Three of these gears share the load between a sun and a fixed ring in a robot's joint, and 36 are needed a year. The sun has 12 teeth of module 0.7, 20°, with a profile shift of +0.3, at a centre distance of 21.0 mm; the ring has 108 teeth, and both are 9 mm wide. Each gear turns at up to 360 rpm on a drawn-cup needle bearing, 12 mm outside and 10 mm long, in grease. Its carrier leaves 11 mm between the faces beside the bearing, within a circle of 18 mm, but only 10 mm farther out. At peak torque each mesh carries 500 N and the bearing 1.0 kN, with the load reversing at every step.

The centre distance gives 48 teeth, and a shift of -0.3 balances the sun's and keeps the distance at 21.0 mm. The teeth are thinned by 0.04 mm for backlash.

At 500 N on 8 mm of width the teeth carry 62 N for each millimetre, against a sun of only 12 teeth. So the gear is hobbed in 16MnCr5 and case-hardened, and its bore is ground afterwards to 11.985 mm, which grips the thin cup and makes it round.

The cup is longer than the teeth. A 16 mm hub therefore stands out by 1.35 mm on each side, 10.7 mm in all, and runs between the carrier's faces with 0.3 mm of play. The teeth stay clear of them.

Between hub and rim a 2 mm web with six holes saves mass. The rim keeps 1.9 mm under the tooth roots.

CAD program (CadQuery, mm):

```python
"""Planet gear."""

import math
import cadquery as cq

CUP_FIT = 0.015  # off the bore that holds a drawn cup: N6
MODULE = 0.7
PLANET_TEETH = 48
SHIFT = 0.3
BACKLASH = 0.04
PLANET_TIP = MODULE * (PLANET_TEETH / 2 + 1 - SHIFT)
NEEDLE = (8, 12, 10)  # HK0810: its static rating of 4 kN is four times what a planet carries at peak torque
PLANET_W, PLANET_HUB_R, PLANET_HUB = 8, 8, 1.35  # the hub stands out from each face
PLANET_RIM_R, PLANET_WEB, PLANET_HOLE_D = 13.8, 2, 4.5


def polar(r, angle):
    return r * math.cos(math.radians(angle)), r * math.sin(math.radians(angle))


def tooth_flanks(teeth, shift, inner, outer, thicker):
    """Three points on each flank of every involute tooth, 20 degrees; the first tooth points along +x."""
    pitch_r, pressure = MODULE * teeth / 2, math.radians(20)
    base_r = pitch_r * math.cos(pressure)
    half = (MODULE * (math.pi / 2 + 2 * shift * math.tan(pressure)) + thicker) / (2 * pitch_r) + math.tan(pressure) - pressure
    start = max(inner, base_r)
    flank = [(r, math.degrees(half - math.tan(math.acos(base_r / r)) + math.acos(base_r / r))) for r in (start, 0.6 * start + 0.4 * outer, outer)]
    return [[polar(r, 360 * k / teeth + way * angle) for way in (-1, 1) for r, angle in flank[::-way]] for k in range(teeth)]


def gear(z, teeth, shift, inner, outer, thicker):
    outline = cq.Workplane("XY", origin=(0, 0, z))
    for k, points in enumerate(tooth_flanks(teeth, shift, inner, outer, thicker)):
        feet = [(x * inner / math.hypot(x, y), y * inner / math.hypot(x, y)) for x, y in (points[0], points[5])]
        outline = outline.lineTo(*feet[0]) if k else outline.moveTo(*feet[0])
        outline = (
            outline.lineTo(*points[0])
            .threePointArc(points[1], points[2])
            .lineTo(*points[3])
            .threePointArc(points[4], points[5])
            .lineTo(*feet[1])
        )
    return outline.close()


PLANET_BORE = NEEDLE[1] - CUP_FIT
BORE_R, BREAK = PLANET_BORE / 2, 0.3
PLANET = [
    (BORE_R, -PLANET_HUB + BREAK), (BORE_R + BREAK, -PLANET_HUB),
    (PLANET_HUB_R, -PLANET_HUB), (PLANET_HUB_R, 0),
    (PLANET_TIP + 1, 0), (PLANET_TIP + 1, PLANET_W),
    (PLANET_HUB_R, PLANET_W), (PLANET_HUB_R, PLANET_W + PLANET_HUB),
    (BORE_R + BREAK, PLANET_W + PLANET_HUB), (BORE_R, PLANET_W + PLANET_HUB - BREAK),
]

turned = cq.Workplane("XZ").polyline(PLANET).close().revolve(360, (0, 0, 0), (0, 1, 0))
planet = (
    gear(-2, PLANET_TEETH, -SHIFT, PLANET_TIP - 2.25 * MODULE, PLANET_TIP, -BACKLASH)
    .extrude(PLANET_W + 4)
    .intersect(turned)
)

# a thin web between hub and rim
pocket = cq.Workplane("XY").circle(PLANET_RIM_R).circle(PLANET_HUB_R).extrude((PLANET_W - PLANET_WEB) / 2)
planet = planet.cut(pocket).cut(pocket.translate((0, 0, (PLANET_W + PLANET_WEB) / 2)))
planet = (
    planet.edges("%CIRCLE")
    .filter(lambda e: abs(e.Center().z - PLANET_W / 2) < PLANET_WEB / 2 + 0.01)
    .fillet(0.5)
)

holes = (
    cq.Workplane("XY")
    .polarArray((PLANET_HUB_R + PLANET_RIM_R) / 2, 0, 360, 6)
    .circle(PLANET_HOLE_D / 2)
    .extrude(PLANET_W)
)

result = planet.cut(holes)
```
